One piece closes the latch side of an oven cabinet, 222 mm from its middle, from the base's deck at 160 mm above the bench up to 641 mm, and from the front face to 591 mm behind it. It meets the base's side wall and a 16 mm lap of the top cover, both with their outer faces at 221 mm, takes three screws of the rear panel 211 mm from the middle, and frames one side of the hot chamber, which is 309 mm square about a height of 419 mm, beside the top cover's front flange and behind a 100 mm apron whose folded foot stands on the deck. The door latch is mounted on it by two M5 screws into a tapped plate behind, 75 mm back and 10 mm above and below the chamber's axis, and pulls forward with 60 N; the yearly need is 600.

With the top cover as a separate piece, this side needs only a front and a rear flange, which an ordinary press brake can fold. It is 1 mm DC01 steel, laser-cut, and powder-coated after it has been spot-welded to the top cover's lap.

The front flange is 63 mm wide and stops 4.5 mm short of the chamber, so the hot wall doesn't touch it. Its upper end is mitred, with a 0.2 mm seam to the top cover's flange. Its lower end runs down behind the apron and stops 3 mm above the deck, clear of the apron's foot.

The skirt hangs 14.5 mm below the deck and takes four screws into the base. The rear flange, 18 mm wide, has pilot holes for the rear panel.

The latch's holes are plain 5.5 mm clearance holes, because 1 mm sheet holds little more than one M5 thread. Its 60 N presses on their edges with only 6 MPa (60 / (2 × 5 × 1)).

CAD program (CadQuery, mm):

```python
"""Cover side."""

import cadquery as cq

CLEAR = {3: 3.4, 4: 4.5, 5: 5.5, 6: 6.6}  # clearance holes
TAPPING_PILOT = 2.7
TAPPING_CLEAR = 4
WIDTH, DEPTH, HEIGHT = 444, 592, 641
HALF = WIDTH / 2
AXIS_Z = HEIGHT - HALF  # middle of chamber, door and latch
SKIN = 1.0
BACK_X = SKIN - DEPTH
SEAM = 0.3
MOUTH = 159  # half of the opening round the chamber
REAR_FLANGE = 18
DECK_Z = 160
BASE_HALF = HALF - SKIN
COVER_EDGE_Z, COVER_CORNER, COVER_SCREW_PITCH = 145.5, 5, 155
COVER_SCREWS = [(-54 - COVER_SCREW_PITCH * i, 150) for i in range(4)]
REAR_SCREW_EDGE = 11
COVER_END_SCREWS = [(HALF - REAR_SCREW_EDGE, z) for z in (190, 395, 600)]
LATCH_X = -30
LATCH_SCREWS = [(-45, s * 10) for s in (-1, 1)]

bend, sill = 2 * SKIN, DECK_Z + 3 * SKIN
root, eave = HALF - 3 * SKIN, HEIGHT - 3 * SKIN - SEAM
top = HEIGHT - SKIN / 2

# side with its skirt
side = (
    cq.Workplane("XZ", origin=(0, HALF, 0))
    .moveTo(BACK_X + bend, COVER_EDGE_Z)
    .lineTo(-bend, COVER_EDGE_Z)
    .lineTo(-bend, top)
    .lineTo(BACK_X + bend, top)
    .close()
    .extrude(SKIN)
    .edges("|Y")
    .edges("<Z")
    .fillet(COVER_CORNER)
)

# bend to the front flange
front_bend = (
    cq.Workplane("XY", origin=(0, 0, sill))
    .moveTo(0, root)
    .lineTo(0, HALF - bend)
    .tangentArcPoint((-bend, HALF), relative=False)
    .lineTo(-20, HALF)
    .lineTo(-20, BASE_HALF)
    .lineTo(-bend, BASE_HALF)
    .tangentArcPoint((-SKIN, HALF - bend), relative=False)
    .lineTo(-SKIN, root)
    .close()
    .extrude(eave - sill)
)

# mitred front flange, which runs down behind the apron
front_flange = (
    cq.Workplane("YZ", origin=(-SKIN, 0, 0))
    .polyline([(root, eave), (MOUTH, AXIS_Z + MOUTH - SEAM), (MOUTH, sill), (root, sill)])
    .close()
    .extrude(SKIN)
)

# narrow flange for the rear panel
rear_flange = (
    cq.Workplane("XY", origin=(0, 0, DECK_Z + 1))
    .moveTo(BACK_X + REAR_FLANGE, HALF)
    .lineTo(BACK_X + bend, HALF)
    .tangentArcPoint((BACK_X, HALF - bend), relative=False)
    .lineTo(BACK_X, HALF - REAR_FLANGE)
    .lineTo(BACK_X + SKIN, HALF - REAR_FLANGE)
    .lineTo(BACK_X + SKIN, HALF - bend)
    .tangentArcPoint((BACK_X + bend, BASE_HALF), relative=False)
    .lineTo(BACK_X + REAR_FLANGE, BASE_HALF)
    .close()
    .extrude(HEIGHT - REAR_FLANGE - SEAM - (DECK_Z + 1))
)

cover_screws = (
    cq.Workplane("XZ", origin=(0, HALF, 0))
    .pushPoints(COVER_SCREWS)
    .circle(TAPPING_CLEAR / 2)
    .extrude(SKIN)
)
end_screws = (
    cq.Workplane("YZ", origin=(BACK_X, 0, 0))
    .pushPoints(COVER_END_SCREWS)
    .circle(TAPPING_PILOT / 2)
    .extrude(SKIN)
)
latch_screws = (
    cq.Workplane("XZ", origin=(0, HALF, 0))
    .pushPoints([(LATCH_X + u, AXIS_Z - v) for u, v in LATCH_SCREWS])
    .circle(CLEAR[5] / 2)
    .extrude(SKIN)
)

result = (
    side.union(front_bend)
    .union(front_flange)
    .union(rear_flange)
    .cut(cover_screws)
    .cut(end_screws)
    .cut(latch_screws)
)
```
